- First link of a hand-posed puppet leg. It turns on one potentiometer and carries the next.
- Datum: swing axis z, leg along +x, z = 0 at the link's mid-height.
- Swing shaft: 6 mm, ends at z = 11.6; from z = −0.4 up it has a flat at x = −1.5. Sensor collar ends at z = −10.9.
- Housing above: 8.9 mm socket from z = 7.8 to 13.5. Its stops have their lower edge at z = 5.2 and should meet the link 5 mm off its centreline, 3.5 to 12 mm out.
- Lift sensor: axis along y at x = 26, base at y = −8, shaft toward +y. Body 9.8 high, 12 long, 5.5 deep; collar 7 × 2 mm. Next link's face is at y = 7.4.
- Three 1.4 mm wires, 2.5 mm apart, run from the sensor back past the hub on the −y side.
- Loads: 10 N sideways at the foot, 114 mm from the swing axis.
- 40 a year, indoors.

This link must hold two sensors square to each other and survive a 1.14 N m swing against its stops. I print it in PLA and drill the sensor seat to size, since a printed bore isn't round enough to turn on.

The hub is 11 mm across with a D bore that clocks it on the shaft's flat. Flat and two ribs stand back 0.1 mm, for a printed bore closes up. An 8.6 mm cap on top runs in the socket, which takes most of the bending off the shaft, and a 2 mm vent lets air and spare glue out. A block 10 wide, reaching 11 mm, meets the stops over 7.5 × 1.8 mm: about 157 N, 12 MPa.

At the outer end the sensor sits between two cheeks 1.5 mm high, with 0.15 mm play, which take its torque. Its collar enters a 7.1 mm bore, and beyond that the link bears on the shaft at 6.1 mm, so glue only retains it. An ear beside the hub has three 1.5 mm holes that guide the wires. A 1.4 mm wire slides through them, so the holes alone don't keep a pull off the terminals: a dab of glue must fix each wire at the ear once the sensor is in its seat.

The part in FreeCAD (millimetres):

```python
"""Hip link BC."""

import math
import FreeCAD as App
import Part
from FreeCAD import Vector

HIP_Z = 36  # the plane of the hip links
HIP_LENGTH = 26
SOCKET_PLAY = 0.3
POT_FRONT = 5.5
POT_BACK = 6.5
POT_WIDTH = 9.8
POT_HEIGHT = 5.5
FRAME_LENGTH = 8.6
SHAFT_D = 6
SHAFT_END = 30
OVER_FLAT, FLAT_LENGTH = 4.5, 12  # the flat faces the pins at the middle of the travel
POT_PIN_PITCH = 2.5
SEAT_Y, SEAT_PLAY, LEAD_IN = 2.5, 0.15, 0.4  # a sensor's seat, off the link's middle plane
CHEEK_HEIGHT, CHEEK_T, CHEEK_FOOT = 1.5, 1.5, (11, 14)  # the two walls that hold its frame
COLLAR_BORE, COLLAR_DEPTH, JOURNAL_BORE = 7.1, 2.2, 6.1  # behind the collar the link bears on the shaft itself
SHAFT_BORE, RIB_R, RIB_CRUSH, RIB_ANGLE = 6.3, 0.8, 0.04, 60  # D bore for a 6 mm flatted shaft; two ribs press it onto its flat
BORE_ALLOWANCE = 0.1  # flat and ribs stand back by the most that a printed bore closes on each side
HUB_FOOT, HUB_TOP = 7.5, 7  # the hub's ends, under and over the plane of the hip links
HUB_D, CAP_D, CAP_T, CAP_CHAMFER, VENT_D = 11, 8.6, 0.8, 0.8, 2  # the hub's cap runs in the housing's socket
STOP_REACH, STOP_WIDTH = 11, 10  # the block at the hub that meets the housing's stops
EAR_X, EAR_T, EAR_HEIGHT, EAR_HOLE_Y, EAR_RIM, EAR_HOLE = 7, 2, 8.8, 12.5, 2, 1.5  # the ear that holds the lift wires
DRILL_POINT = 118
HIP_ROWS = [(0, 0, 0, 6.5, 0, 4.6), (7, 0, 0, 6.3, -0.5, 4.5), (13, 0, 0, 6.3, -0.7, 4.3), (19, 0, 0, 6.9, -0.3, 3.7), (HIP_LENGTH + 1, 0, 0, 7.5, -0.1, 3.6)]
HIP_NOSE = 7.5
BOARD_T = 1.6
BOARD_Z = 16
BOARD_TOP = BOARD_Z + BOARD_T


def cos(degrees):
    return math.cos(math.radians(degrees))


def sin(degrees):
    return math.sin(math.radians(degrees))


def in_seat():
    """A wired sensor's base, from the point at which its axis crosses the hip or tip link."""
    turn = App.Placement(Vector(0, 0, 0), App.Rotation(Vector(1, 0, 0), -90))
    return turn * App.Placement(Vector(0, 0, -SEAT_Y - POT_HEIGHT), App.Rotation())


def in_bore():
    """A sensor's shaft in the link that it carries. Its flat puts the middle of the travel at a straight, level leg that points sideways."""
    return App.Placement(Vector(0, 0, BOARD_TOP - HIP_Z), App.Rotation())


POT_PINS = (-POT_PIN_PITCH, 0, POT_PIN_PITCH)


def even(rows, count):
    """Rows at even steps, on curves that pass through the given ones and don't overshoot them."""
    steps = [math.hypot(b[0] - a[0], b[1] - a[1], b[3] - a[3]) for a, b in zip(rows, rows[1:])]
    rates = [[(v - u) / h for u, v in zip(a, b)] for a, b, h in zip(rows, rows[1:], steps)]
    slopes = [rates[0], *([2 * p * q / (p + q) if p * q > 0 else 0 for p, q in zip(a, b)] for a, b in zip(rates, rates[1:])), rates[-1]]
    out = []
    for i in range(count):
        s, k = i * sum(steps) / (count - 1), 0
        while k < len(steps) - 1 and s > steps[k]:
            s, k = s - steps[k], k + 1
        t, h = s / steps[k], steps[k]
        out.append([(1 + 2 * t) * (1 - t) ** 2 * a + t * (1 - t) ** 2 * h * p + t * t * (3 - 2 * t) * b + t * t * (t - 1) * h * q
                    for a, b, p, q in zip(rows[k], rows[k + 1], slopes[k], slopes[k + 1])])
    return out


def round_end(row, depth, blunt=1):
    """Rows that close a link over depth beyond a row; blunt under 1 keeps its thickness longer."""
    x, z, heading, height, y, thickness = row
    return [(x + depth * sin(a), z, heading, height * cos(a), y, thickness * cos(a) ** blunt) for a in (20, 40, 55, 70, 82)]


def link_body(rows, fullness):
    """A smooth solid through oval sections; fullness 2 is an ellipse, 3 is nearly flat-sided."""
    oval = [[math.copysign(abs(v) ** (2 / fullness), v) if abs(v) > 1e-9 else 0 for v in (cos(a), sin(a))] for a in range(0, 360, 30)]
    sections = []
    for x, z, heading, height, y, thickness in even(rows, 24):
        curve = Part.BSplineCurve()
        curve.interpolate(
            Points=[Vector(x - height * a * math.sin(math.radians(heading)), y - thickness * b, z + height * a * math.cos(math.radians(heading)))
                    for a, b in oval],
            PeriodicFlag=True)
        sections.append(Part.Wire([curve.toShape()]))
    return Part.makeLoft(sections, True, False, False, 8)


CAP_TOP = BOARD_TOP + SHAFT_END + SOCKET_PLAY + CAP_T - HIP_Z  # over the plane of the hip links
POINT_SLOPE = cos(DRILL_POINT / 2) / sin(DRILL_POINT / 2)
FLAT_X, FLAT_Z = SHAFT_D / 2 - OVER_FLAT, SHAFT_END - FLAT_LENGTH  # a shaft's flat, and the shoulder under it


def rounded_rectangle(width, height, radius, z):
    """A wire around the z axis, at height z."""
    x, y = width / 2 - radius, height / 2 - radius
    corners = [(x, y, 0), (-x, y, 90), (-x, -y, 180), (x, -y, 270)]
    arcs = [[Vector(cx + radius * cos(start + a), cy + radius * sin(start + a), z) for a in (0, 45, 90)] for cx, cy, start in corners]
    edges = []
    for arc, following in zip(arcs, arcs[1:] + arcs[:1]):
        edges.append(Part.Arc(*arc).toShape())
        edges.append(Part.LineSegment(arc[2], following[0]).toShape())
    return Part.Wire(edges)


def sensor_seat(place):
    """For the sensor whose base is at the place: a pad on the link, and the tool that cuts its pocket and its stepped bore.

    What the pocket leaves of the pad are two cheeks beside the frame. Collar and journal take the tilt, so the glue only keeps the sensor in.
    """
    collar_end = POT_HEIGHT + COLLAR_DEPTH
    pad = Part.makeLoft([
        rounded_rectangle(*CHEEK_FOOT, 3.5, POT_HEIGHT + SEAT_Y),
        rounded_rectangle(FRAME_LENGTH, POT_WIDTH + 2 * (SEAT_PLAY + CHEEK_T), 1, POT_HEIGHT - CHEEK_HEIGHT),
    ], True, True)

    half, rim = POT_WIDTH / 2 + SEAT_PLAY, POT_HEIGHT - CHEEK_HEIGHT
    wall = [(half, POT_HEIGHT), (half, rim + LEAD_IN), (half + 2 * LEAD_IN, rim - LEAD_IN)]
    outline = [*wall[::-1], *((-y, z) for y, z in wall)]
    points = [Vector(-POT_BACK - SEAT_PLAY, y, z) for y, z in outline]
    pocket = Part.Face(Part.makePolygon(points + points[:1])).extrude(Vector(POT_FRONT + POT_BACK + 2 * SEAT_PLAY, 0, 0))

    profile = [(0, POT_HEIGHT), (COLLAR_BORE / 2 + LEAD_IN, POT_HEIGHT), (COLLAR_BORE / 2, POT_HEIGHT + LEAD_IN), (COLLAR_BORE / 2, collar_end),
               (JOURNAL_BORE / 2, collar_end + (COLLAR_BORE - JOURNAL_BORE) / 2 * POINT_SLOPE), (JOURNAL_BORE / 2, FLAT_Z), (0, FLAT_Z)]
    points = [Vector(x, 0, z) for x, z in profile]
    bore = Part.Face(Part.makePolygon(points + points[:1])).revolve(Vector(0, 0, 0), Vector(0, 0, 1), 360)

    tool = pocket.fuse(bore)
    return pad.transformed(place.toMatrix()), tool.transformed(place.toMatrix())


def shaft_bore(place, mouth, end):
    """D bore for the shaft at the place, from a lead-in at mouth to end along it. The flat clocks the link, and stops on the shaft's shoulder."""
    rib_tip = SHAFT_D / 2 - RIB_CRUSH + BORE_ALLOWANCE
    radius, rib_center = SHAFT_BORE / 2, rib_tip + RIB_R
    # half the angle that a rib takes from the bore
    spread = math.degrees(math.acos((radius ** 2 + rib_center ** 2 - RIB_R ** 2) / (2 * radius * rib_center)))

    def polar(r, angle):
        return Vector(r * cos(angle), r * sin(angle), 0)

    a = polar(radius, -RIB_ANGLE - spread)
    b = polar(radius, -RIB_ANGLE + spread)
    c = polar(radius, RIB_ANGLE - spread)
    d = polar(radius, RIB_ANGLE + spread)
    outline = Part.Wire([
        Part.Arc(a, polar(rib_tip, -RIB_ANGLE), b).toShape(),
        Part.Arc(b, polar(radius, 0), c).toShape(),
        Part.Arc(c, polar(rib_tip, RIB_ANGLE), d).toShape(),
        Part.Arc(d, polar(radius, 180), a).toShape(),
    ])
    tool = Part.Face(outline).extrude(Vector(0, 0, end))
    tool = tool.cut(Part.makeBox(SHAFT_D, 2 * SHAFT_D, end, Vector(FLAT_X - BORE_ALLOWANCE - SHAFT_D, -SHAFT_D, FLAT_Z)))
    tool = tool.fuse(Part.makeCone(SHAFT_BORE / 2 + 2 * LEAD_IN, SHAFT_BORE / 2 - LEAD_IN, 2.4, Vector(0, 0, mouth - 1.2)))
    return tool.transformed(place.toMatrix())


def make_hip_link_bc():
    arm = link_body([*HIP_ROWS, *round_end(HIP_ROWS[-1], HIP_NOSE, 0.7)], 2.6)
    pad, seat = sensor_seat(App.Placement(Vector(HIP_LENGTH, 0, 0), App.Rotation()) * in_seat())
    swing_bore = shaft_bore(in_bore(), HIP_Z - HUB_FOOT - BOARD_TOP, SHAFT_END + SOCKET_PLAY)

    # hub and stop block
    link = Part.makeCylinder(HUB_D / 2, HUB_FOOT + HUB_TOP, Vector(0, 0, -HUB_FOOT))
    link = link.fuse(Part.makeBox(STOP_REACH, STOP_WIDTH, HUB_FOOT + HUB_TOP, Vector(0, -STOP_WIDTH / 2, -HUB_FOOT))).removeSplitter()
    link = link.makeChamfer(LEAD_IN, [e for e in link.Edges if e.CenterOfMass.z < -HUB_FOOT + 0.01])
    link = link.fuse(Part.makeCylinder(CAP_D / 2, CAP_TOP)).removeSplitter()
    link = link.makeChamfer(CAP_CHAMFER, [e for e in link.Edges if e.CenterOfMass.z > CAP_TOP - 0.01])

    # the ear, with a hole for each wire
    ear = Part.makeBox(EAR_T, EAR_HOLE_Y + EAR_RIM, EAR_HEIGHT, Vector(EAR_X - EAR_T / 2, -EAR_HOLE_Y - EAR_RIM, -EAR_HEIGHT / 2))
    ear = ear.makeFillet(1.5, [e for e in ear.Edges if e.BoundBox.XLength > EAR_T / 2])
    for z in POT_PINS:
        ear = ear.cut(Part.makeCylinder(EAR_HOLE / 2, EAR_T, Vector(EAR_X - EAR_T / 2, -EAR_HOLE_Y, z), Vector(1, 0, 0)))
    link = link.fuse(ear).removeSplitter()

    link = link.fuse(arm).fuse(pad).removeSplitter()
    link = link.cut(swing_bore).cut(seat)
    link = link.cut(Part.makeCylinder(VENT_D / 2, CAP_TOP))  # lets air and spare glue out
    return link.removeSplitter()


result = make_hip_link_bc()
Part.show(result)
```
